- Upper half of a hollow, glowing arc in a toy's light ring, which spins about a diameter at 600 rpm and meets walls first.
- Datum: ring centre, in the seam plane; angles from the spin axis.
- Lower half meets it at the seam, from 37° to 143°. It has 1.04 mm holes at radius 70.1 mm, at 56°, 90° and 124°. Along both sides of its channel, 2.0 mm wide, run rebates 0.5 mm deep, moulded 0.18 mm wide and 0.3 mm wide once welded.
- Light strip inside: 2.7 mm high, centred on the seam, at radius 67.65 to 68.85 mm including its LEDs. A 0.4 mm lead runs from each of its ends into the side piece.
- At each end a side piece, hollow 2.8 mm wide and 1.9 mm high above the seam, closes over this part as far as 40.5° from the axis. Its roof has a rib 0.4 mm deep, from 38.4° to 39.4°.
- Propellers sweep out to radius 63.5 mm.
- Load: about 28 g of acceleration at the rim, and 1 m drops.
- The strip is never serviced. 200,000 a year.

This part must pass light and take knocks while adding little mass at the rim. White polypropylene with 0.7 mm walls does all three, and is cheap to mould at this volume.

The half section is 3.4 mm wide and 2.2 mm high. Its channel, 2.0 mm wide and 1.5 mm deep, encloses the strip's upper half.

Since the strip stays inside for life, the halves are welded ultrasonically. Tongues 0.3 mm wide and 0.5 mm deep run along both sides of the channel; they are moulded fuller and melt to that size. Three 1.1 mm pegs place the halves first. The pegs lie at the band's outer edge, so each stands under a rounded bump that gives it a root.

At each end a narrower spigot, 3.5° long, enters the side piece. A groove across its top takes the rib, so that the arc can't pull out endways.

The model, in CadQuery:

```python
"""Ring arc top."""

import cadquery as cq

RING_R, RING_WALL, JOINT_ANGLE, SPIGOT_ANGLE = 68.3, 0.7, 40.5, 3.5
SIDE_W, SIDE_H, SIDE_EDGE, ARC_W, ARC_H, ARC_EDGE = 4.2, 5.2, 1.6, 3.4, 4.4, 1.3
BUMP_PITCH = 34
BUMP_R = 70.1
BUMP_D = 2
LUG_H = 1.6
PEG_D = 1.1
LIP_W = 0.3
LIP_H = 0.5
KEY_ANGLE, KEY_SPAN, KEY_DEPTH = JOINT_ANGLE - 2.1, 1, 0.4  # ribs in the ring sides lock into the arcs' spigots
STRIP_H = 2.7


def turned(section, start, span):
    """A section in the XZ plane, swept about z from start through span."""
    return section.revolve(span, (0, 0), (0, 1)).rotate((0, 0, 0), (0, 0, 1), start)


def at_bumps(body):
    """The body at each of the bumps' places."""
    places = cq.Workplane()
    for k in (-1, 0, 1):
        places = places.add(body.translate((BUMP_R, 0, 0)).rotate((0, 0, 0), (0, 0, 1), 90 + k * BUMP_PITCH))
    return places.vals()


def arc_band(width, height, edge, start):
    """Half an arc's section, above its seam, swept from start to the like angle beyond the y axis."""
    section = (
        cq.Workplane("XZ")
        .moveTo(RING_R - width / 2, 0)
        .lineTo(RING_R + width / 2, 0)
        .lineTo(RING_R + width / 2, height / 2 - edge)
        .tangentArcPoint((-edge, edge))
        .lineTo(RING_R - width / 2 + edge, height / 2)
        .tangentArcPoint((-edge, -edge))
        .close()
    )
    return turned(section, start, 180 - 2 * start)


def spigot_key():
    """The groove across an arc's spigot that the rib in a ring side's roof locks into."""
    half, roof = SIDE_W / 2 - RING_WALL + 0.05, SIDE_H / 2 - RING_WALL
    section = (
        cq.Workplane("XZ")
        .moveTo(RING_R, roof + (0.1 - KEY_DEPTH) / 2)
        .rect(2 * half, KEY_DEPTH + 0.1)
    )
    return turned(section, KEY_ANGLE, KEY_SPAN)


def arc_lip(width):
    """The strips beside an arc's channel, under the seam, that are the top's tongues; they stop short of the pegs."""
    half, start = ARC_W / 2 - RING_WALL, JOINT_ANGLE + 1.2
    section = (
        cq.Workplane("XZ")
        .pushPoints([(RING_R + way * (half + width / 2), -LIP_H / 2) for way in (1, -1)])
        .rect(width, LIP_H)
    )
    strips = turned(section, start, 180 - 2 * start)
    for gap in at_bumps(cq.Workplane().box(2.5, 2.4, 2).translate((-0.25, 0, 0))):
        strips = strips.cut(cq.Workplane(obj=gap))
    return strips


peg = (
    cq.Workplane("XZ")
    .polyline([(0, 0), (PEG_D / 2, 0), (PEG_D / 2, 0.3 - LUG_H), (PEG_D / 2 - 0.2, -LUG_H), (0, -LUG_H)])
    .close()
    .revolve(360, (0, 0), (0, 1))
)
bump = (
    cq.Workplane()
    .center(-0.5, 0)
    .slot2D(1 + BUMP_D, BUMP_D)
    .extrude(ARC_H / 2 - 0.15)
    .faces(">Z")
    .edges()
    .fillet(0.8)
    .union(peg)
)

# the arc and the spigots that the ring sides close over
part = arc_band(ARC_W, ARC_H, ARC_EDGE, JOINT_ANGLE).union(
    arc_band(SIDE_W - 2 * RING_WALL, SIDE_H - 2 * RING_WALL, SIDE_EDGE - RING_WALL, JOINT_ANGLE - SPIGOT_ANGLE)
)
for placed in at_bumps(bump):
    part = part.union(cq.Workplane(obj=placed))

# the room for the light strip and its leads
part = part.cut(arc_band(ARC_W - 2 * RING_WALL, ARC_H - 2 * RING_WALL, 0.5, JOINT_ANGLE + 0.6))
part = part.cut(arc_band(SIDE_W - 4 * RING_WALL, STRIP_H - 0.9, 0.3, JOINT_ANGLE - SPIGOT_ANGLE))

key = spigot_key()
part = part.cut(key).cut(key.mirror("YZ"))

result = part.union(arc_lip(LIP_W))
```
